At each end of a printer's mast, something must catch the carriage if it overruns. At the lower end the same part also ties the lifting drive to the mast.

Datum: the end of the guide on the mast's face, on its centreline; z points away from the guide.

- Mast: 40 wide, with two M6 threads 21 apart at z = 24.
- Carriage: a plate 7.94 thick, its middle 32 in front of the mast, which arrives end-on. 6.7 kg at 0.8 m/s is 2.1 J.
- Buffers: rubber, 20 across and 25 long, with an M6 x 10 stud; their feet level with the guide's end.
- Drive: a flat plate whose back is 45 in front of the mast, fixed by the same two M6 screws. The belt pulls it upward with 800 N.
- A belt runs 59 in front of the mast.

Two a machine, 300 a year, both alike.

The drive's plate settles the depth: a solid block 45 deep fills the gap between it and the mast, so the screws clamp through metal and aren't bent by the belt's pull. It also stays 14 mm behind the belt.

It is sawn from 6061 flat bar, 39 wide and 35 high, drilled and tapped in a jig, and anodised.

Two buffers share the 2.1 J. They sit 21 apart and 32 in front of the mast, so the carriage's plate meets them on their middles. Their threads are 12 deep for a 10 mm stud.

The mast screws pass at z = 24, straight beneath the buffers' threads. Those holes end at 16.5, which leaves 4 mm of metal between the two. The screw holes are countersunk, so that at the upper end, where no drive follows, the heads lie flush.

The part in build123d (millimetres):

```python
"""Stop block."""

from functools import cache
from build123d import *

PLATE_8 = 7.94
PITCH = {3: 0.5, 4: 0.7, 5: 0.8, 6: 1.0, 8: 1.25, 10: 1.5}  # ISO metric coarse
CLEAR = {3: 3.4, 4: 4.5, 5: 5.5, 6: 6.6, 8: 9.0, 10: 11.0}  # ISO 273 medium
SINK = {3: 6.72, 4: 8.96, 6: 13.44}  # ISO 10642 heads
BAR = 40
GUIDE_15 = dict(w=15, h=15, waist=11, pitch=60, screw=4, head=7.5, sink=5.3, top=28, gap=4.3, block_w=34, block_l=61.4, grid=26, deep=5)
FAR_Y = 180
OUTER_TIE_Y = 225
MAST_FACE = FAR_Y + BAR / 2
HOUSING_Y = OUTER_TIE_Y + BAR / 2
STOP_W, STOP_L, STOP_H, STOP_SPAN, STOP_SCREW = 39, HOUSING_Y - MAST_FACE, 35, 21, 24  # the blocks at the guide's ends, each with two buffers
CARRIAGE_BACK = MAST_FACE + GUIDE_15["top"]
BUFFER_Y = CARRIAGE_BACK + PLATE_8 / 2
Y = Vector(0, 1, 0)
Z = Vector(0, 0, 1)
CUT, BOTH = Mode.SUBTRACT, (-1, 1)


def on(at, way=Z, x=None):
    """A place whose z axis points along way."""
    return Plane(origin=at, z_dir=way, x_dir=x).location


def pair(at, dx, dy):
    return [(at[0] + s * dx / 2, at[1] + s * dy / 2) for s in BOTH]


@cache
def turned(*points):
    """The solid of revolution about z of an outline of (radius, z) points."""
    with BuildPart() as part:
        with BuildSketch(Plane.XZ):
            with BuildLine():
                Polyline(*points, close=True)
            make_face()
        revolve(axis=Axis.Z)
    return part.part


def tapped(d, depth, *places):
    """Blind tapped holes, drilled three pitches deeper than their thread."""
    core, drilled = (d - PITCH[d]) / 2, depth + 3 * PITCH[d]
    tool = turned((0, 0), (d / 2, 0), (d / 2, -depth), (core, -depth), (core, -drilled), (0, -drilled - 0.6 * core))
    with Locations(*places):
        add(tool, mode=CUT)


def countersunk(d, *places):
    with Locations(*places):
        CounterSinkHole(CLEAR[d] / 2, SINK[d] / 2, counter_sink_angle=90)


@cache
def make_stop_block():  # from the guide's end on the mast's face; here z points toward the guide, opposite to the brief's, so the carriage comes from +z
    with BuildPart() as stop:
        Box(STOP_W, STOP_L, STOP_H, align=(Align.CENTER, Align.MIN, Align.MAX))
        countersunk(6, *[on((s * STOP_SPAN / 2, STOP_L, -STOP_SCREW), Y) for s in BOTH])
        tapped(6, 12, *pair((0, BUFFER_Y - MAST_FACE), STOP_SPAN, 0))
    return stop.part


result = make_stop_block()
```
